A terminal box on a machine-tool motor is opened for wiring and closed again on site. Its lid must then keep out coolant to IP65. Your part is the seal.

From the centre of the screw pattern, the box's rim reaches 54 mm left and right, 58 mm to the front and 65 mm to the back, with 4 mm corners. The rim is 5.2 mm wide on three sides and 3.5 mm along most of the back. Four M4 screws sit at 95 × 102 mm, where the corners are filled in to 6.5 mm from each screw's centre. Stops on the lid, 6.8 mm across, surround them and leave a gap of 1.3 mm. The lid is hollow inside 98 × 106 mm, with its corners cut back round the screws. 3,000 a year.

The lid is held only at its corners, so the seal has to be soft enough to close between them. Closed-cell sponge, 2 mm thick, is squeezed 35% by the time the stops land.

It is die cut in one piece. The outside follows the rim, so the fitter can see that it lies right. The inside follows the lid's hollow, which gives a 5 mm strip on three sides. At the back the strip is 12 mm wide, although only the rim's 3.5 mm bears on it; that is the side to watch in the water test.

At the corners the sponge widens and leaves nearly 8 mm between each screw hole and the inside, of which at least 3 mm bears on the filled corner. Water that runs down a screw therefore still meets a seal. The holes are 7 mm, to clear the stops.

The part in CadQuery (millimetres):

```python
"""Lid gasket."""

import cadquery as cq

FOAM_T = 2
BOX_L = 108
BOX_NEAR = -58
BOX_FAR = 65
RIM_R = 4
LID_STOP_D = 6.8
STOP_PLAY = 0.2
LID_SCREWS = (95, 102)
LID_INSET = 2
LID_SCALLOP_R = 15
LID_WALL = 2.5

BOX_Y = (BOX_NEAR + BOX_FAR) / 2


def rim(height):
    return (
        cq.Workplane("XY")
        .center(0, BOX_Y)
        .rect(BOX_L, BOX_FAR - BOX_NEAR)
        .extrude(height)
        .edges("|Z")
        .fillet(RIM_R)
    )


def crown(inset, height):
    """The lid's hollow, cut back round the screws: the inside of the gasket."""
    scallops = (
        cq.Workplane("XY")
        .rarray(BOX_L - 2 * LID_INSET, -2 * (BOX_NEAR + LID_INSET), 2, 2)
        .circle(LID_SCALLOP_R + inset - LID_INSET)
        .extrude(height)
    )
    return (
        cq.Workplane("XY")
        .rect(BOX_L - 2 * inset, -2 * (BOX_NEAR + inset))
        .extrude(height)
        .cut(scallops)
        .edges("|Z")
        .fillet(4)
    )


screw_holes = (
    cq.Workplane("XY")
    .rarray(*LID_SCREWS, 2, 2)
    .circle((LID_STOP_D + STOP_PLAY) / 2)
    .extrude(FOAM_T)
)

gasket = (
    rim(FOAM_T)
    .cut(crown(LID_INSET + LID_WALL + 0.5, FOAM_T))
    .cut(screw_holes)
)

result = gasket
```
